- Thigh or shank of a small walking robot. The same piece must serve in both legs, so a neighbour may lie on either face.
- Datum: the lower joint's axis, y up. The upper axis is at y 120.
- Upper joint: the bar turns in a 10 mm gap between plates that sweep 20.8 mm round the axis. A 21.9 mm servo horn, 3 mm thick, and a 21.96 mm hub clamp it from both sides with four M2.5 screws on a 15 mm circle. The horn's centre screw has a 5.6 mm head.
- Lower joint: a servo plate on one face (M3 at ±5.5, 44 and ±8, 68.5) and a cheek on the other (M3 at ±5.5, 50), both on 3 mm dowels at ±9, 27. They are 26 mm wide and 10 mm apart.
- Between them the next link, 26 mm wide with a round end, folds 105 degrees.
- Worst load: 15 N sideways, 282 mm below the upper axis.
- Eight a year.

The lower fork's 10 mm gap fixes the bar's thickness, and its plates the 26 mm width. I mill it from 6061-T6 on both faces, which are alike, so one piece fits everywhere.

- **Upper end:** thinned to 9 mm as far as 26 mm from the axis. It runs 0.5 mm clear of each plate, and full thickness starts 5 mm beyond their sweep. A 22 mm seat, 3 mm deep in each face, centres horn and hub and leaves a 3 mm web. A 7 mm hole clears the screw head.
- **Lower end:** stops 22 mm from the axis. The next link, folded 105 degrees, reaches 17 mm.
- **Fixings:** dowels are pressed through the bar and locate both plates; the M3 threads go right through.
- **Lightening:** four 10 mm holes. The bar is weakest across the seats: 15 × 282 = 4,230 N mm over about 60 mm³ gives 70 MPa, far below yield.

CAD program (FreeCAD, mm):

```python
"""Link bar. Thigh and shank alike; both faces are the same, so it fits either way round."""

import math
import FreeCAD as App
import Part
from FreeCAD import Vector

LINK = 120  # hip to knee, and knee to ankle
M3_D = 3  # major diameter
M25_CLEAR = 2.9  # clearance hole
LEAD_IN = 0.3
PIN_PRESS = 0.01  # a dowel's fixed hole under its size; the m6 dowel adds 0.005
BAR_W, BAR_T = 26, 10
BAR_END = 22  # axis to the bar's lower end, which leaves the next tongue room to swing
BAR_CORNER = 1
LIGHT_D = 10  # lightening holes
BAR_HOLES = (60, 77, 94)
TONGUE_T, TONGUE_L = 9, LINK - BAR_HOLES[-1]  # the tongue is thinned as far as the first hole, 5 beyond the sweep of the plates' corners
SEAT_D, SEAT_DEPTH = 22, 3  # seats of horn and hub
WEB_HOLE = 7  # room for the horn screw's head
HUB_PCD, HUB_SCREWS = 15, 4
DOWEL_D = 3
DOWELS = [(x, 27) for x in (-9, 9)]
CHEEK_SCREWS = [(x, 50) for x in (-5.5, 5.5)]
PLATE_SCREWS = [(x, 44) for x in (-5.5, 5.5)] + [(x, 68.5) for x in (-8, 8)]
CHEEK_HOLES = (21, 36)


def lead_in(d, point, inward):
    return Part.makeCone(d / 2 + LEAD_IN, d / 2, LEAD_IN, point, inward)


def outline():
    """The bar's closed outline, on its lower face."""
    w, r, z = BAR_W / 2, BAR_CORNER, -BAR_T / 2
    x, y = w - r, BAR_END + r  # centre of a corner
    m = r * math.sqrt(0.5)
    return Part.Wire([
        Part.LineSegment(Vector(-x, BAR_END, z), Vector(x, BAR_END, z)).toShape(),
        Part.Arc(Vector(x, BAR_END, z), Vector(x + m, y - m, z), Vector(w, y, z)).toShape(),
        Part.LineSegment(Vector(w, y, z), Vector(w, LINK, z)).toShape(),
        Part.Arc(Vector(w, LINK, z), Vector(0, LINK + w, z), Vector(-w, LINK, z)).toShape(),
        Part.LineSegment(Vector(-w, LINK, z), Vector(-w, y, z)).toShape(),
        Part.Arc(Vector(-w, y, z), Vector(-x - m, y - m, z), Vector(-x, BAR_END, z)).toShape(),
    ])


def tongue_seats(y):
    """The same seat in both faces of a tongue, for horn and hub, and the holes through the web between them."""
    tools = []
    for side in (1, -1):
        point, inward = Vector(0, y, side * TONGUE_T / 2), Vector(0, 0, -side)
        tools.append(Part.makeCylinder(SEAT_D / 2, SEAT_DEPTH, point, inward))
        tools.append(lead_in(SEAT_D, point, inward))
    tools.append(Part.makeCylinder(WEB_HOLE / 2, TONGUE_T, Vector(0, y, -TONGUE_T / 2)))
    for i in range(HUB_SCREWS):
        a = math.radians(45 + i * 360 / HUB_SCREWS)
        point = Vector(HUB_PCD / 2 * math.cos(a), y + HUB_PCD / 2 * math.sin(a), -TONGUE_T / 2)
        tools.append(Part.makeCylinder(M25_CLEAR / 2, TONGUE_T, point))
    return tools


def holes(d, points):
    """Holes right through the bar."""
    return [Part.makeCylinder(d / 2, BAR_T, Vector(x, y, -BAR_T / 2)) for x, y in points]


bar = Part.Face(outline()).extrude(Vector(0, 0, BAR_T))
step = BAR_T - TONGUE_T
for z in (-BAR_T / 2, BAR_T / 2):
    bar = bar.cut(Part.makeBox(BAR_W, TONGUE_L + BAR_W, step, Vector(-BAR_W / 2, LINK - TONGUE_L, z - step / 2)))
for tool in tongue_seats(LINK):
    bar = bar.cut(tool)
bar = bar.cut(holes(LIGHT_D, [(0, y) for y in (CHEEK_HOLES[1], *BAR_HOLES)]))
bar = bar.cut(holes(M3_D, CHEEK_SCREWS + PLATE_SCREWS))
bar = bar.cut(holes(DOWEL_D - PIN_PRESS, DOWELS))

result = bar.removeSplitter()
Part.show(result)
```
